The base of a benchtop soldering robot has a hollow front rail for its switches. This part closes the rail's right end and ties it to the side rail.

Datum: x outward from the front rail's end face, y back from the nose, z up from the underside, in mm.

- Front rail: open at the back. Outline (y, z): (47, 116), (35, 116), (0, 74), (0, 36), (7, 36), (7, 0), (47, 0). M4 threads run along x at (40, 6.5), (6.5, 46) and (39, 109.5).
- Side rail: begins at y = 47, from x = -12 to 6. M4 threads run along y at x = -7, z = 45 and 76.
- Nothing may stand out beyond x = 8.
- Load: the rail with its switches, and an operator's push on them.
- Hands and sleeves brush past it.
- 300 a year.

The two rails meet at a corner, and their threads run in different directions. One piece must therefore offer a face to each.

I mill it from aluminium 6061-T6 plate and anodise it. A 6 mm cheek follows the front rail's outline and ends flush with the side rail. A lug reaches 12 mm inward and lies on the side rail's end; it is 8 mm thick and 43 mm high, which leaves 6 mm beyond each screw's centre. It fits inside the open front rail, so its two screws are hidden. Making the lug in one with the cheek saves a bracket and its screws.

The three outer screws are countersunk, so no head catches a sleeve. A 0.8 mm chamfer breaks the outer edge. The outline's one inside corner has a 3 mm radius, which is the cutter's. The lug side is milled first, while the plate still has its flat outer face to lie on.

The part in FreeCAD (millimetres):

```python
"""Right cheek. Here x runs from the middle of the base: the front rail's end face, x = 0 in the brief, lies at x = 329."""

import FreeCAD as App
import Part
from FreeCAD import Vector

CLEARANCE = {2: 2.4, 3: 3.4, 4: 4.5, 5: 5.5, 6: 6.6, 8: 9}
BASE_H = 116
BASE_HALF = 335
CHEEK_T, CHEEK_D, CHEEK_LUG, CHEEK_CHAMFER = 6, 47, 8, 0.8
NOSE_LOW = 36
NOSE_HIGH = 74
NOSE_STEP = 7
SLOPE_RUN = 35
FRONT_OUTLINE = [(CHEEK_D, BASE_H), (SLOPE_RUN, BASE_H), (0, NOSE_HIGH), (0, NOSE_LOW), (NOSE_STEP, NOSE_LOW), (NOSE_STEP, 0), (CHEEK_D, 0)]
FRONT_PORTS = [(40, 6.5), (6.5, 46), (39, 109.5)]
FRONT_HALF = BASE_HALF - CHEEK_T
SIDE_W = 18
SIDE_PORT_X = BASE_HALF - 13
SIDE_PORT_Z = (45, 76)
CHEEK_LUG_MARGIN = 6
CHEEK_SCREWS = [Vector(BASE_HALF, y, z) for y, z in FRONT_PORTS]
CHEEK_LUG_SCREWS = [Vector(SIDE_PORT_X, CHEEK_D - CHEEK_LUG, z) for z in SIDE_PORT_Z]


def clear(places, thread, depth, way):
    """Clearance holes from each place, going along way."""
    return [Part.makeCylinder(CLEARANCE[thread] / 2, depth, place, way) for place in places]


def countersink(places, thread, depth, way):
    heads = [Part.makeCone(1.12 * thread, thread / 2, 0.62 * thread, place, way) for place in places]
    return clear(places, thread, depth, way) + heads


points = [Vector(FRONT_HALF, y, z) for y, z in FRONT_OUTLINE]
outline = Part.Face(Part.makePolygon(points + points[:1]))
part = outline.extrude(Vector(CHEEK_T, 0, 0))

corner = Vector(FRONT_HALF + CHEEK_T / 2, NOSE_STEP, NOSE_LOW)
part = part.makeFillet(3, [e for e in part.Edges if e.CenterOfMass.distanceToPoint(corner) < 0.001])  # the cutter's radius
part = part.makeChamfer(CHEEK_CHAMFER, [e for e in part.Edges if abs(e.CenterOfMass.x - BASE_HALF) < 0.001])

# lug on the side rail's end
lug = Part.makeBox(
    SIDE_W - CHEEK_T,
    CHEEK_LUG,
    SIDE_PORT_Z[1] - SIDE_PORT_Z[0] + 2 * CHEEK_LUG_MARGIN,
    Vector(BASE_HALF - SIDE_W, CHEEK_D - CHEEK_LUG, SIDE_PORT_Z[0] - CHEEK_LUG_MARGIN),
)
part = part.fuse(lug).removeSplitter()

for tool in countersink(CHEEK_SCREWS, 4, CHEEK_T, Vector(-1, 0, 0)):
    part = part.cut(tool)
for tool in clear(CHEEK_LUG_SCREWS, 4, CHEEK_LUG, Vector(0, 1, 0)):
    part = part.cut(tool)

result = part
Part.show(result)
```
